This part closes the top and far side of a fan-cooled mains supply and lets air in at y 228. Datum is the frame's outer bottom corner: x across, y from the fan end, z up, in mm. The frame's long wall has its inner face at x 1.5, its top at z 65, and 6.5 x 3 windows at y/z 88.6/60.2 and 205.6/60.2. Its fan wall faces y 7, with an M3 thread at x/z 6.5/59.8 and a 6.2 screw head at 19/57.5 to keep free. Its far lip has its outer face at x 100.4, its top at z 21, and M3 threads at y/z 75/16 and 160/16. A heat spreader offers a ledge at z 55.5, y 81 to 186. Terminals start at y 235.5, up to z 27.8. A trimmer under x/y 11/217.5 needs a screwdriver. Allow 30 N pushes and no 12 mm finger. 50,000 a year.

Thin sheet will do if it is supported on both long sides, so I stamp 0.61 mm stainless 430 in a progressive die. It needs no coating at its cut edges.

A lip inside the long wall stands on the spreader, and two 5.5 mm tabs bent from the far side stand on the frame's lip. Reliefs 1 mm wide free the tabs' bends. Two catches, lanced at 35°, reach 2.8 x sin 35° = 1.6 mm toward the windows and stop the top lifting. The screw holes are 3.8 mm, to allow for bend errors.

The inlet flange has thirteen 4 x 27 mm slots, about 1,360 mm² in all. A finger pushing there would bend a plain flap, so its lower edge is folded out and two side wings stand 0.15 mm under the top. The fold ends 2.5 mm from the terminals.

One of two scallops of 4.4 mm radius clears the fan screw's head, and a 6 mm hole admits the screwdriver.

The part in CadQuery (millimetres):

```python
"""Cover."""

import math

import cadquery as cq

WIDTH = 101
HEIGHT = 65
T = 1.52
CT, CR = 0.61, 0.8                        # cover: 24 gauge sheet, inside bend radius
COVER_BEND = CT + CR
CORNER = 0.8
FRONT, COVER_END = 7, 228                 # outer faces of the fan wall and of the cover's inlet flange
M3_LOOSE = 3.8
FRONT_SCREW = (6.5, 59.8)                 # x, z
LIP_TOP = 21
LIP_SCREWS = [(y, 16) for y in (75, 160)]               # y, z
WINDOWS = [(y, 60.2) for y in (88.6, 205.6)]
FAN_X, FAN_Z, FAN_PITCH = 44, 32.5, 50
COVER_X, COVER_Y = T + 0.1, FRONT - CT
TOP_X0, TOP_X1, TOP_Y0, TOP_Y1 = COVER_X + COVER_BEND, WIDTH - COVER_BEND, COVER_Y + COVER_BEND, COVER_END - COVER_BEND
SHOULDER = HEIGHT - COVER_BEND            # where the top's bends end
SKIRT_Z, EAR_Z, EAR_X, SCALLOP_R = 59.2, 56, (9.5, 12.5), 4.4
SIDE_Z, FLANGE_X, FLANGE_TOP = 3.8, 85.5, 58.9
TRIMMER, TRIMMER_HOLE = (11, 217.5), 6    # a screwdriver reaches the trimmer through the top
HEM_START, HEM_Z = 12, 55.5               # the lip inside the long wall; it stands on the spreader
CATCH_W, CATCH_L, CATCH_ROOT, CATCH_RISE = 5.5, 2.8, 58.9, 35           # lanced into the windows
SEATS, SEAT_W, SEAT_L = (25, 200), 5.5, 3.2             # y, width and reach of two tabs, bent inward, that lie on the floor's lip
SEAT_Z, SEAT_RELIEF, SEAT_WINDOW_H = LIP_TOP + COVER_BEND, 1, 5.5       # where their bends begin; the gap beside them and their windows
INLET_X, INLET_Z, INLET_FOLD = (TOP_X0 + COVER_BEND, TOP_X1 - COVER_BEND), 27, 5      # a fold stiffens its lower edge
INLET_SLOTS, INLET_PITCH, INLET_SLOT, INLET_MID = 13, 7, (27, 4), 46
WING_L, WING_GAP, WING_RELIEF = (5, 20), 0.15, 1        # two wings brace the inlet flange against the top; length below and above
WING_Z = (INLET_Z + COVER_BEND + WING_RELIEF, SHOULDER - WING_RELIEF)   # the ends of their bends
SKIRT = cq.Plane.named("XZ", (0, COVER_Y, 0))


def span(wp, u0, v0, u1, v1):
    """A rectangle between two corners."""
    return wp.moveTo((u0 + u1) / 2, (v0 + v1) / 2).rect(u1 - u0, v1 - v0)


def bend(plane, length, t, r):
    """A quarter bend about the plane's normal, in its first quadrant."""
    c = math.sqrt(0.5)
    return (
        cq.Workplane(plane)
        .moveTo(r, 0)
        .lineTo(r + t, 0)
        .threePointArc(((r + t) * c, (r + t) * c), (0, r + t))
        .lineTo(0, r)
        .threePointArc((r * c, r * c), (r, 0))
        .close()
        .extrude(length)
    )


def skirt():
    """The cover's edge over the fan wall: an ear for its screw, and scallops round the fan's upper holes."""
    fan_top = FAN_Z + FAN_PITCH / 2
    return (
        cq.Workplane(SKIRT)
        .polyline([(TOP_X0, SHOULDER), (TOP_X0, EAR_Z), (EAR_X[0], EAR_Z), (EAR_X[1], SKIRT_Z), (WIDTH, SKIRT_Z), (WIDTH, SHOULDER)])
        .close()
        .extrude(-CT)
        .pushPoints([(FAN_X - FAN_PITCH / 2, fan_top), (FAN_X + FAN_PITCH / 2, fan_top)])
        .hole(2 * SCALLOP_R)
        .edges("|Y")
        .filter(lambda e: e.Center().z < SHOULDER - 1 or e.Center().x > TOP_X1)
        .fillet(CORNER)
        .moveTo(*FRONT_SCREW)
        .hole(M3_LOOSE)
    )


def wing(x):
    """A wing of the inlet flange; its upper edge butts under the top."""
    (low, high), top = WING_Z, HEIGHT - CT - WING_GAP
    return (
        cq.Workplane("YZ", origin=(x, 0, 0))
        .polyline([(TOP_Y1, low), (TOP_Y1, top), (TOP_Y1 - WING_L[1], top), (TOP_Y1 - WING_L[1], high - WING_L[0]), (TOP_Y1 - WING_L[0], low)])
        .close()
        .extrude(CT)
        .edges("|X")
        .filter(lambda e: e.Center().y < TOP_Y1 - 1)
        .fillet(CORNER)
    )


def seat_window(y):
    """Round a seat, about the start of its bend; a relief runs past the bend on each side."""
    plane = cq.Plane.named("YZ", (WIDTH, y, SEAT_Z))
    half = SEAT_W / 2 + SEAT_RELIEF
    tab = span(cq.Workplane(plane), -SEAT_W / 2, 0, SEAT_W / 2, SEAT_RELIEF).extrude(-CT)
    return (
        span(cq.Workplane(plane), -half, SEAT_RELIEF - SEAT_WINDOW_H, half, SEAT_RELIEF)
        .extrude(-CT)
        .edges("|X")
        .fillet(CORNER)
        .cut(tab)
    )


cover = (
    span(cq.Workplane("XY", origin=(0, 0, HEIGHT)), TOP_X0, TOP_Y0, TOP_X1, TOP_Y1)
    .moveTo(*TRIMMER)
    .circle(TRIMMER_HOLE / 2)
    .extrude(-CT)
)

# far side with its two seats, and its flange round the fan wall
side = (
    span(cq.Workplane("YZ", origin=(WIDTH, 0, 0)), TOP_Y0, SIDE_Z, TOP_Y1, SHOULDER)
    .pushPoints(LIP_SCREWS)
    .circle(M3_LOOSE / 2)
    .extrude(-CT)
)
for y in SEATS:
    seat = span(cq.Workplane("XY", origin=(0, 0, LIP_TOP)), WIDTH - SEAT_L, y - SEAT_W / 2, TOP_X1, y + SEAT_W / 2).extrude(CT)
    side = (
        side.cut(seat_window(y))
        .union(bend(cq.Plane((TOP_X1, y - SEAT_W / 2, SEAT_Z), (1, 0, 0), (0, 1, 0)), SEAT_W, CT, CR))
        .union(seat)
    )
cover = (
    cover.union(bend(cq.Plane((TOP_X1, TOP_Y1, SHOULDER), (1, 0, 0), (0, -1, 0)), TOP_Y1 - TOP_Y0, CT, CR))
    .union(side)
    .union(bend(cq.Plane((TOP_X1, TOP_Y0, SIDE_Z), (0, -1, 0), (0, 0, 1)), FLANGE_TOP - SIDE_Z, CT, CR))
    .union(span(cq.Workplane(SKIRT), FLANGE_X, SIDE_Z, TOP_X1, FLANGE_TOP).extrude(-CT))
)

# skirt
cover = (
    cover.union(bend(cq.Plane((TOP_X1, TOP_Y0, SHOULDER), (0, -1, 0), (-1, 0, 0)), TOP_X1 - TOP_X0, CT, CR))
    .union(skirt())
)

# slotted inlet flange, which also keeps fingers off the board
inlet = (
    span(cq.Workplane("XZ", origin=(0, COVER_END, 0)), INLET_X[0], INLET_Z + COVER_BEND, INLET_X[1], SHOULDER)
    .extrude(CT)
)
slots = (
    cq.Workplane("XZ", origin=(sum(INLET_X) / 2, COVER_END, INLET_MID))
    .rarray(INLET_PITCH, 1, INLET_SLOTS, 1)
    .slot2D(*INLET_SLOT, 90)
    .extrude(CT)
)
cover = (
    cover.union(bend(cq.Plane((INLET_X[0], TOP_Y1, SHOULDER), (0, 1, 0), (1, 0, 0)), INLET_X[1] - INLET_X[0], CT, CR))
    .union(inlet.cut(slots))
)

# its fold and its wings
fold = (
    span(cq.Workplane("XY", origin=(0, 0, INLET_Z)), INLET_X[0], COVER_END + CR, INLET_X[1], COVER_END + INLET_FOLD)
    .extrude(CT)
    .edges("|Z")
    .edges(">Y")
    .fillet(CORNER)
)
cover = (
    cover.union(bend(cq.Plane((INLET_X[0], COVER_END + CR, INLET_Z + COVER_BEND), (0, -1, 0), (1, 0, 0)), INLET_X[1] - INLET_X[0], CT, CR))
    .union(fold)
)
for x, start, face in zip(INLET_X, ((0, 1, 0), (1, 0, 0)), (TOP_X0, TOP_X1 - CT)):
    cover = (
        cover.union(bend(cq.Plane((x, TOP_Y1, WING_Z[0]), start, (0, 0, 1)), WING_Z[1] - WING_Z[0], CT, CR))
        .union(wing(face))
    )

# lip inside the long wall, with two lanced catches
lip = (
    span(cq.Workplane("YZ", origin=(COVER_X, 0, 0)), HEM_START, HEM_Z, TOP_Y1, SHOULDER)
    .pushPoints([(y, CATCH_ROOT + CATCH_L / 2) for y, _ in WINDOWS])
    .rect(CATCH_W, CATCH_L)
    .extrude(CT)
)
cover = (
    cover.union(bend(cq.Plane((TOP_X0, HEM_START, SHOULDER), (-1, 0, 0), (0, 1, 0)), TOP_Y1 - HEM_START, CT, CR))
    .union(lip)
)
catch = (
    cq.Workplane("XY")
    .box(CT, CATCH_W, CATCH_L, centered=(True, True, False))
    .rotate((0, 0, 0), (0, 1, 0), -CATCH_RISE)
)
for y, _ in WINDOWS:
    cover = cover.union(catch.translate((COVER_X + CT / 2, y, CATCH_ROOT)))

result = cover
```
